The right palm of a small robot carries two fingers and a thumb, posed by hand, and holds a 30 g prop. Sizes are from the elbow axis with the arm hanging.

The forearm's frame ends 32 mm down in a flat face with 1.6 mm pilots, 2.7 mm either side of the middle, 7 mm forward and 1.5 mm back. Its loose cover ends 33.4 mm down, from 17.6 mm forward to 11.6 mm back.

The fingers share a fore-and-aft axis 51 mm down and 4.4 mm outward. The thumb's lies 44 mm down and 13 mm inward. Hubs are 7.4 mm in diameter, 8.2 mm wide for fingers and 12.4 mm for the thumb, each with 0.2 mm end gap and an O-ring in one end. A tooth on each hub reaches 4.7 mm radius. Fingers open 20 degrees and curl 50; the thumb opens 40 and curls 30. Twenty a year.

The palm has to close the forearm as well as hold the digits. A spigot 1.6 mm high bears on the frame, and the shoulder round it stops 0.2 mm short of the cover, which is trapped without being squeezed. Two screws from below use the pilots on the inward side, where they miss the fingers' hinge.

The finger slots are 8.4 mm wide with a 1.8 mm web between them, so moving one finger doesn't drag the other. The thumb's slot is 12.6 mm. One long screw hinges both fingers and another the thumb. Each turns free through the hubs and bites about 4 mm or more into the rear cheek. Fan-shaped pockets of 4.9 mm radius stop the teeth at the ends of travel. Small ramps at the slot mouths lead the O-rings in, because a square edge would shear them.

It is printed in PLA, standing on its wrist, so no support touches the knuckles and the slots stay true.

The part in FreeCAD (millimetres):

```python
"""Palm right."""

import math
import FreeCAD as App
import Part
from FreeCAD import Vector

RANGE = {"finger": (-20, 50), "thumb": (-40, 30)}
FIT = 0.2
PILOT, CLEAR, HEAD_ROOM = 1.6, 2.3, 4.4  # holes for the 2 mm thread-forming screws
PALM_Y, PALM_SCREW, PALM_SEAT_Z, PALM_PILOT = (-17, 10), (-2.7, (-7, 1.5)), -38.4, (-6.5, 6.5, -11, 5.5, -32)
PALM_FACETS = [((5.2, -17, -33.6), (9.3, -17, -50.6), (13.4, -9.5, -43)), ((7, 10, -33.6), (10.5, 10, -50.6), (13.4, 6.5, -43))]
PALM_SIDE = [(-9.8, -33.6), (10.4, -33.6), (13.4, -43), (11.8, -50.6), (4.4, -51), (1, -48), (-2.9, -43.8), (-8, -44.9), (-13, -44), (-16.1, -42), (-14.8, -38.6)]
FINGER_AXIS, THUMB_AXIS, KNUCKLE_R, HUB_R, TOOTH_R = (4.4, -51), (-13, -44), 3.7, 3.7, 4.7
FINGER_SLOT, THUMB_SLOT, THUMB_FRONT_Y, FINGER_WEB = (-12.8, 5.8), (-8, 4.6), -12, 1.8
RING_GAP = 0.2
RING_RAMP = (0.6, 1.2)  # leads the ring in between hub and knuckle
FINGER_TOOTH, THUMB_TOOTH = (-10, 12), (-44, -24)  # stop teeth, degrees from straight up toward the digit's back
X, Y, Z = Vector(1, 0, 0), Vector(0, 1, 0), Vector(0, 0, 1)


def block(x0, x1, y0, y1, z0, z1):
    return Part.makeBox(x1 - x0, y1 - y0, z1 - z0, Vector(x0, y0, z0))


def prism(axis, points, start, end):
    """An outline drawn out along an axis; its points are (y, z) along x, (x, z) along y and (x, y) along z."""
    spot, way = {"x": (lambda a, b: Vector(start, a, b), X),
                 "y": (lambda a, b: Vector(a, start, b), Y),
                 "z": (lambda a, b: Vector(a, b, start), Z)}[axis]
    corners = [spot(a, b) for a, b in points]
    return Part.Face(Part.makePolygon(corners + corners[:1])).extrude(way * (end - start))


def rod(at, way, d, z0, z1):
    """A cylinder about the line through at, from z0 to z1 along way."""
    return Part.makeCylinder(d / 2, z1 - z0, at + way * z0, way)


def screw_way(seat, way, grip, well):
    """The clearance hole under a screw's head, and the well in which the head lies."""
    return rod(seat, way, CLEAR, -grip, 0).fuse(rod(seat, way, HEAD_ROOM, 0, well))


def facet(a, b, c, inside):
    """The space beyond the plane through three corners, on the side away from a point inside."""
    a, b, c = Vector(*a), Vector(*b), Vector(*c)
    normal = (b - a).cross(c - a)
    if normal.dot(a - Vector(*inside)) < 0:
        normal = normal * -1
    beyond = Part.makeBox(100, 100, 100, Vector(-50, -50, 0))
    beyond.Placement = App.Placement(a, App.Rotation(Z, normal))
    return beyond


def sector(centre, radius, start, end):
    """A fan about the centre, in degrees from +z toward +x."""
    spot = lambda a: centre + Vector(radius * math.sin(math.radians(a)), 0, radius * math.cos(math.radians(a)))
    sides = Part.makePolygon([spot(start), centre, spot(end)])
    arc = Part.Arc(spot(end), spot((start + end) / 2), spot(start)).toShape()
    return Part.Face(Part.Wire(sides.Edges + [arc]))


PALM_SCREWS = [(Vector(PALM_SCREW[0], y, PALM_SEAT_Z), Vector(0, 0, -1)) for y in PALM_SCREW[1]]
FINGER_SCREW = (Vector(FINGER_AXIS[0], PALM_Y[0] + 1.8, FINGER_AXIS[1]), Vector(0, -1, 0))
THUMB_SCREW = (Vector(THUMB_AXIS[0], THUMB_FRONT_Y + 1.5, THUMB_AXIS[1]), Vector(0, -1, 0))
FINGER_HUB = (FINGER_SLOT[1] - FINGER_SLOT[0] - FINGER_WEB) / 2 - RING_GAP
FINGER_SLOTS = [(FINGER_SLOT[0], FINGER_SLOT[0] + FINGER_HUB + RING_GAP), (FINGER_SLOT[1] - FINGER_HUB - RING_GAP, FINGER_SLOT[1])]  # a web of the palm parts the fingers


def make_palm_left():
    (front, rear), inside = PALM_Y, (0, 0, -40)
    palm = prism("y", PALM_SIDE, front, rear)
    palm = palm.common(prism("z", [(-17, THUMB_FRONT_Y), (-8.5, THUMB_FRONT_Y), (-3.5, front), (15, front), (15, rear), (-17, rear)], -55, -30))
    for corners in PALM_FACETS:
        palm = palm.cut(facet(*corners, inside))
    palm = palm.fuse(block(*PALM_PILOT[:4], PALM_SIDE[0][1], PALM_PILOT[4])).removeSplitter()
    for (x, z), start, slots, back, tooth, span, seat in ((FINGER_AXIS, front, FINGER_SLOTS, 1, FINGER_TOOTH, RANGE["finger"], FINGER_SCREW),
                                                          (THUMB_AXIS, THUMB_FRONT_Y, [THUMB_SLOT], -1, THUMB_TOOTH, RANGE["thumb"], THUMB_SCREW)):
        axis = Vector(x, 0, z)
        palm = palm.fuse(rod(axis, Y, 2 * KNUCKLE_R, start, rear)).removeSplitter()
        for y0, y1 in slots:
            palm = palm.cut(rod(axis, Y, 2 * HUB_R + 0.5, y0, y1))
            stops = sector(Vector(x, y0, z), TOOTH_R + FIT, back * (tooth[0] + span[0]), back * (tooth[1] + span[1]))
            palm = palm.cut(stops.extrude(Y * (y1 - y0)))
        for face, way in ((slots[0][0], -1), (slots[-1][1], 1)):
            palm = palm.cut(prism("x", [(face, z - KNUCKLE_R), (face + way * RING_RAMP[0], z - KNUCKLE_R), (face, z - KNUCKLE_R + RING_RAMP[1])], x - KNUCKLE_R, x + KNUCKLE_R))
        palm = palm.cut(screw_way(*seat, slots[-1][1] - seat[0].y, 2))
        palm = palm.cut(rod(axis, Y, PILOT, slots[-1][1], rear))
    palm = palm.cut(block(-18, THUMB_AXIS[0] - 2, *THUMB_SLOT, THUMB_AXIS[1], THUMB_AXIS[1] + 6))  # a blunt lip on the thumb's slot
    for seat in PALM_SCREWS:
        palm = palm.cut(screw_way(*seat, PALM_PILOT[4] - PALM_SEAT_Z, 14))
    return palm.removeSplitter()


left = make_palm_left()

result = left.mirror(Vector(0, 0, 0), X)
Part.show(result)
```
